- Holds a climbing robot's main switch, and takes the pull of the supply cable before it reaches the switch's solder lugs.
- Mounts on a flat housing face with two M2 threads, 20 mm apart; screws are M2 × 8.
- Switch: 12.7 × 6.9 × 8 mm, lying on that face. Its lever is 4 × 3, stands out 4 mm and travels 4. It must point outward, away from the circuit board.
- Opposite the lever are three lugs, 3.2 long, 4.7 apart; two of them take wires.
- Cable: two loose cores of 1.6 mm, tugged at every swing of a tail.
- The board's edge is 8.5 mm inboard of the line through the screws.
- A finger pushes the lever while the robot moves.
- Annual need: 5.

A pocket, a window for wires and a bar to tie to would take several set-ups to mill, and five a year can't pay for a mould. Printed in nylon powder, it is one tough piece without supports.

The box is 17 × 15.5 × 9 mm and open underneath. The switch drops into a pocket with 0.25 mm of play, and the housing shuts it in without glue or screws of its own. The wall at the lever is 1 mm thick, with a slot 9 mm long for the 4 mm lever and its 4 mm travel.

On the other side a window gives access to the lugs. Beyond it is a bar 3.5 wide and 2.5 thick. A cable tie round bar and cores takes the tugs, so the soldered ends stay slack. Two ears, 3 mm thick with 2.4 mm holes, take the screws and leave 5 mm of each for the housing. The box stops 2.5 mm short of the board.

The model, in FreeCAD:

```python
"""Cable anchor, standing on the housing face at z = 0.

x points outward, to the lever, from the middle of the box; the line through the screws is at x = -2.5.
"""

import FreeCAD as App
import Part
from FreeCAD import Vector

SIDES = (-1, 1)
ANCHOR_W = 17
ANCHOR_L = 15.5
ANCHOR_H = 9
ANCHOR_WALL = 1
PRINT_PLAY = 0.5
ANCHOR_EAR_AT, ANCHOR_EAR_W, ANCHOR_SEAT, ANCHOR_CLEAR = (-2.5, 10), 5.5, 3, 2.4  # two low ears
ANCHOR_EARS = [(ANCHOR_EAR_AT[0], s * ANCHOR_EAR_AT[1]) for s in SIDES]
SWITCH_L, SWITCH_W, SWITCH_H, SWITCH_TRAVEL = 12.7, 6.9, 8, 4  # 3 A slide switch
LEVER_L = 4
LEVER_W = 3
SWITCH_X = ANCHOR_W / 2 - ANCHOR_WALL - SWITCH_H
LUG_ROOM, TIE_BAR_W, TIE_BAR_T = 11.6, 3.5, 2.5  # the cable is tied to a bar beside the lugs' window


def block(x0, x1, width, height):
    """Box from x0 to x1, centred on y = 0, standing on z = 0."""
    return Part.makeBox(x1 - x0, width, height, Vector(x0, -width / 2, 0))


anchor = block(-ANCHOR_W / 2, ANCHOR_W / 2, ANCHOR_L, ANCHOR_H)
anchor = anchor.makeFillet(1, [e for e in anchor.Edges if e.BoundBox.ZLength > ANCHOR_H / 2])

x, y = ANCHOR_EAR_AT
r = ANCHOR_EAR_W / 2
ears = Part.Wire([
    Part.LineSegment(Vector(x + r, -y, 0), Vector(x + r, y, 0)).toShape(),
    Part.Arc(Vector(x + r, y, 0), Vector(x, y + r, 0), Vector(x - r, y, 0)).toShape(),
    Part.LineSegment(Vector(x - r, y, 0), Vector(x - r, -y, 0)).toShape(),
    Part.Arc(Vector(x - r, -y, 0), Vector(x, -y - r, 0), Vector(x + r, -y, 0)).toShape(),
])
anchor = anchor.fuse(Part.Face(ears).extrude(Vector(0, 0, ANCHOR_SEAT))).removeSplitter()
for ex, ey in ANCHOR_EARS:
    anchor = anchor.cut(Part.makeCylinder(ANCHOR_CLEAR / 2, ANCHOR_H, Vector(ex, ey, 0)))

switch_end = SWITCH_X + SWITCH_H
for room in (
    block(switch_end - SWITCH_H - PRINT_PLAY / 2, switch_end, SWITCH_L + PRINT_PLAY / 2, SWITCH_W + PRINT_PLAY / 2),
    block(switch_end, switch_end + ANCHOR_WALL, LEVER_L + SWITCH_TRAVEL + 2 * PRINT_PLAY, (SWITCH_W + LEVER_W) / 2 + PRINT_PLAY),
    block(SWITCH_X - ANCHOR_W, SWITCH_X, LUG_ROOM, ANCHOR_H - TIE_BAR_T),
    block(TIE_BAR_W - ANCHOR_W / 2, SWITCH_X, LUG_ROOM, ANCHOR_H),
):
    anchor = anchor.cut(room)

result = anchor.removeSplitter()
Part.show(result)
```
